- One sheet of a motor's rotor core, which carries the magnets and their flux.
- The core is 101.5 mm long, on a 36 mm shaft seat with a keyway 5 mm wide and 2 mm deep.
- Magnets: eight rows of arcs, 40° wide, 30.5 mm inside radius, 3.5 mm thick, glued on. They need locating round the core.
- To cancel cogging, the magnets on the core's middle half must stand 7.5° from those on its ends, all on one straight keyway and with one sheet shape.
- Peak torque is 48.6 N m, at up to 4000 rpm. Inertia should be as low as the flux allows.
- The flux stands still relative to the core.
- Sheets must hold together as packs before they go on the shaft.
- The core is needed 3,000 times a year.

Hundreds of thousands of flat sheets mean a progressive die. As the flux stands still, 0.5 mm M400-50A is fine enough. The strip has bonding varnish, so a pack is stacked on a keyed mandrel and baked solid.

The disc is 61 mm across. Eight pips, 0.8 mm high and 2.5 mm wide, stand in the 5° gaps between magnet rows and locate them. They are set 3.75° off the key's line. A pack turned over has them 3.75° to the other side, which gives the 7.5° step with no second die.

The 35.96 mm bore presses on the shaft. Its inward key is 4.94 mm wide and 1.8 mm high. Even without the press fit, 48.6 N m at 18 mm radius is 2700 N, or 15 MPa over the core's length.

Eight 7.5 mm holes at 24.5 mm radius lie under the magnets' middles, where the flux divides and iron is least needed. They remove 18% of the sheet's area.

The model, in CadQuery:

```python
"""Rotor lamination."""

import math
import cadquery as cq

ROTOR_SHEET = 0.5
TEETH = 12
POLES, CORE, CORE_SEAT, CORE_PRESS = 8, 61, 36, 0.04
LIGHTENING_HOLE, LIGHTENING_AT = 7.5, 24.5
CORE_KEY, CORE_KEY_DEPTH = 5, 2
MAGNET_ARC = 40
SKEW = 360 / math.lcm(TEETH, POLES) / 2
PIP_HEIGHT = 0.8


def core_bore():
    key = (
        cq.Workplane("XY")
        .center(CORE_SEAT / 2 + 0.2, 0)
        .rect(2 * CORE_KEY_DEPTH, CORE_KEY - 0.06)
        .extrude(ROTOR_SHEET)
        .edges("|Z")
        .fillet(0.4)
    )
    return cq.Workplane("XY").circle((CORE_SEAT - CORE_PRESS) / 2).extrude(ROTOR_SHEET).cut(key)


def core_outline():
    """Round, with a pip between each two rows of magnets. The pips stand half the skew from the key, so a pack that is turned over stands the whole skew from its neighbour."""
    pip = 2 * CORE / 2 * math.sin(math.radians(360 / POLES - MAGNET_ARC) / 2) - 0.2
    pips = (
        cq.Workplane("XY")
        .polarArray(CORE / 2, SKEW / 2, 360, POLES)
        .rect(2 * PIP_HEIGHT, pip)
        .extrude(ROTOR_SHEET)
        .edges("|Z")
        .fillet(0.4)
    )
    return cq.Workplane("XY").circle(CORE / 2).extrude(ROTOR_SHEET).union(pips)


lightening_holes = (
    cq.Workplane("XY")
    .polarArray(LIGHTENING_AT, 360 / POLES * 0.5 + SKEW / 2, 360, POLES)
    .circle(LIGHTENING_HOLE / 2)
    .extrude(ROTOR_SHEET)
)

result = core_outline().cut(core_bore()).cut(lightening_holes)
```
